The protective cage of a mower has two side hoops of 22 mm round steel tube. Design the member that holds them apart near the tail.

Datum: the point midway between the hoops where your member's axis crosses the mid-plane. At that station the hoops' axes lie 273.3 mm to either side. Toward the tail each one leans inward by 2.9°.

People will grab this member to drag the machine: allow 500 N at its middle, in any direction. If the mower rolls over, one hoop pushes about 930 N along it. A sheet cover lies below, so keep within 30 mm of the axis.

It stands outdoors all year. We build 300 machines annually.

I use the same 22 mm tube as the hoops, with a 2 mm wall, in S235. It is sawn, coped at both ends and welded.

A pull of 500 N at the middle gives at most 500 × 547 / 4 = 68 N m, taking the ends as free to turn. That is about 140 MPa at the weakest place, the 3 mm vent hole in the middle. The rollover push adds only 930 / 126 mm² = 7 MPa.

The copes are 22.2 mm in diameter and cut straight across, although the hoops lean by 2.9°. Over half the tube's height that lean shifts a hoop by 0.55 mm, so each cope is set 0.55 mm nearer the middle and the weld fills the gap.

The tube is sawn 4 mm short of each cope's centre, which trims the feathered tips off its ears. The 3 mm vent lets hot gas out during welding, and stays open. On the tube's flank, facing along the hoops, it would let in rain that cannot all run out and rusts the tube from inside. So it sits on the underside, square to the hoops, where it also drains. The hoops fall 16° toward the tail, which turns it that far from straight down, but its edge still lies less than 0.1 mm higher than the bore's lowest line. The tube fits its hoops either way up, so it must be welded in with the vent down.

The model, in CadQuery:

```python
"""Tail tube."""

import cadquery as cq

INNER_Y = 330
PLATE_T = 4
OUTER_Y = INNER_Y + PLATE_T
RAIL = ((-100, 350), (60, 350), (1085, 197))  # top of the side plates
TAIL_X, TAIL_TOP = (980, RAIL[2][0]), 190
TUBE_D = 22
TUBE_WALL = 2
FOOT = (60, 66, 8)
FOOT_Y = 308
FOOT_X = TAIL_X[1] - FOOT[0] / 2
HOOP = ((-150, OUTER_Y + TUBE_D / 2, 203), (-150, OUTER_Y + TUBE_D / 2, 352), (110, 288, 612), (575, 288, 612), (952, 268, 501), (FOOT_X, FOOT_Y, TAIL_TOP + FOOT[2] / 2))
CAGE_TUBE_X = (545, 852)
TAIL_RUN = cq.Vector(HOOP[4]) - cq.Vector(HOOP[3])
TAIL_TUBE_AT = cq.Vector(HOOP[3]) + TAIL_RUN * ((CAGE_TUBE_X[1] - HOOP[3][0]) / TAIL_RUN.x)
COPE_D, COPE_BACK = TUBE_D + 0.2, 4  # the tube is sawn this far short of the cope's centre
TAIL_TUBE_HALF = TAIL_TUBE_AT.y - 0.55


def coped_tube(half):
    """A cross tube along x, coped at both ends to hoops that lie along z; -y is its underside."""
    tube = (
        cq.Workplane("YZ")
        .circle(TUBE_D / 2)
        .circle(TUBE_D / 2 - TUBE_WALL)
        .extrude(half - COPE_BACK, both=True)
    )
    copes = (
        cq.Workplane("XY")
        .pushPoints([(-half, 0), (half, 0)])
        .circle(COPE_D / 2)
        .extrude(TUBE_D, both=True)
    )
    # vent for welding, and drain
    vent = (
        cq.Workplane("XZ", origin=(0, -TUBE_D / 2, 0))
        .circle(1.5)
        .extrude(TUBE_WALL + 1, both=True)
    )
    return tube.cut(copes).cut(vent)


result = coped_tube(TAIL_TUBE_HALF)
```
